This cross wall closes the last equipment bay of a carrier's welded frame and backs the hinge of a folding load arm. From the centre line and the floor, it fills the space between the spine's web at 125 mm and the outer skin at 838 mm, and between the floor plate at 125 mm and the deck cover at 775 mm, which is screwed on and lifts off. The hinge sits outside the skin, 16 mm from the wall's mid-plane. With 1 t on the arm it pulls outward with 57 kN at 770 mm height and pushes inward with 57 kN at 568 mm. Cable ways at 240 and 480 mm, 717 mm up, line up with those in the other walls; each holds two rows of five cables up to 15 mm thick, on a 20 mm pitch with the rows 22 mm apart, in a rubber lining 3 mm thick. Build 48 a year.

A plain rectangle of 713 × 650 mm fills the space and can be welded to the web, the skin and the floor plate along its edges. Its top edge stays free of weld, so that the deck cover still lifts off. It is laser-cut from 25 mm S355, like the frame around it.

Each cable way is a slot of 126 × 56 mm with round ends. The cables need about 95 × 37 mm, and the lining takes 3 mm all round, so the corner cables still clear the curved ends.

The slots decide the strength. Their top edge lies at 745 mm, which leaves a strip 30 mm high right where the hinge pulls. If that strip took the whole 57 kN, it would see 57,000 / (30 × 25) = 76 MPa. The inward push lower down meets the full plate.

CAD program (CadQuery, mm):

```python
"""End wall, drawn lying flat: x runs out from the centre line, y up from the floor, z through the plate."""

import cadquery as cq

WIDTH = 1700
DECK_Z = 800
SKIRT_Z = 100
SKIN = 12
PLATE = 25
FLOOR_T = 25
SIDE_X = WIDTH / 2
INNER_X = SIDE_X - SKIN
BEAM_Z = DECK_Z - PLATE
SPINE_X = 125
FLOOR_Z = SKIRT_Z + FLOOR_T
DUCT_Z, DUCT, DUCT_X = 717, (126, 56), (240, 480)  # cable slots: height, size and distances from the centre line

result = (
    cq.Workplane("XY")
    .moveTo(SPINE_X, FLOOR_Z)
    .lineTo(INNER_X, FLOOR_Z)
    .lineTo(INNER_X, BEAM_Z)
    .lineTo(SPINE_X, BEAM_Z)
    .close()
    .pushPoints([(x, DUCT_Z) for x in DUCT_X])
    .slot2D(*DUCT)
    .extrude(PLATE)
)
```
